- Cross wall of a frame, on the plane x 88. It ties the front and rear walls together and closes the rear wall, which ends there. y runs to the front, z up from the bench.
- Rear wall, 1.5 mm steel sheet: outside at y −196.5 from z 40 to 79, then 30° inward to z 130; top as far as y −153.
- Front wall, running past: inside at y 184 up to z 78.6, then 30° inward. Its bottom flange lies on z 40 to 41.5 from y 150 outward.
- Ledges on both walls, undersides at z 118.5, carry a deck at z 120.
- A duct's end plate stands against the far side, with M4 threads at y −161, z 90 and y −142, z 66.
- Two 4 mm air hoses pass at y 168, z 52.
- Lifting puts 206 N on each wall's bottom flange. Hands reach in from below.
- Needed: 120 a year.

A flat plate is enough here, because the walls load it in its own plane. It is laser-cut from 1.52 mm DC01, the steel of the walls it is welded to, and needs no folds.

At the rear the outline follows the wall's outside, so the rib caps the open end and is welded round its edge. Its three outer corners there have a 3 mm radius, like the outside of the wall's bends. At the front it fits inside the wall, which runs on unbroken.

Between the walls the top edge stays at z 118.5, 1.5 mm under the deck. The deck therefore rests on its ledges alone, and a slightly raised weld cannot rock it.

Two 4.5 mm holes pass the duct's screws. The hoses go through a 14 mm hole, large enough for a rubber grommet that keeps them off the cut edge. The rim is rounded to 0.3 mm on both faces for hands that reach in. Powder coating comes after welding.

CAD program (CadQuery, mm):

```python
"""Rib."""

from math import radians, tan
import cadquery as cq

CLEAR = {3: 3.4, 4: 4.5, 5: 5.5, 6: 6.6}

SHEET = 1.52
BRUSHED_R = 0.3  # on the cut edges of large sheet that a hand meets
BODY_Y = (-196.5, 185.5)
FRAME_Z, KNEE_Z, DECK_Z, DECK_T = 40, 79, 130, 10
UNDER_Z = DECK_Z - DECK_T
SLOPE = 30  # upper part of both walls, from upright
SLOPE_RUN = (DECK_Z - KNEE_Z) * tan(radians(SLOPE))
DECK_Y = (-152.5, 138.5)
DECK_GAP = 0.5
SOLE_Y = (-163, 150)
RIB_X = 88
DUCT_HOLES = ((-161, 90), (-142, 66))
HOSE_Y = 168
GROMMET = (14, 10)


def rib_blank():
    top, wall, step = UNDER_Z - SHEET, BODY_Y[1] - SHEET, DECK_Y[0] - DECK_GAP - SHEET
    knee = KNEE_Z - 0.5
    return (
        cq.Workplane("YZ", origin=(RIB_X, 0, 0))
        .polyline([
            (BODY_Y[0], FRAME_Z),
            (BODY_Y[0], KNEE_Z),
            (BODY_Y[0] + SLOPE_RUN, DECK_Z),
            (step, DECK_Z),
            (step, top),
            (wall - (top - knee) * tan(radians(SLOPE)), top),
            (wall, knee),
            (wall, FRAME_Z + SHEET),
            (SOLE_Y[1] - 0.5, FRAME_Z + SHEET),
            (SOLE_Y[1] - 0.5, FRAME_Z),
        ])
        .close()
        .extrude(SHEET)
        # the corners at the rear wall, then those at the front wall
        .edges("|X").filter(lambda e: e.Center().y < step - 1).fillet(2 * SHEET)
        .edges("|X").edges(">Y").fillet(2)
    )


# screw holes to the duct, and the hose grommet's hole
holes = (
    cq.Workplane("YZ", origin=(RIB_X, 0, 0))
    .pushPoints(DUCT_HOLES).circle(CLEAR[4] / 2)
    .moveTo(HOSE_Y, 52).circle(GROMMET[0] / 2)
    .extrude(SHEET)
)

result = rib_blank().faces("|X").edges().fillet(BRUSHED_R).cut(holes)
```
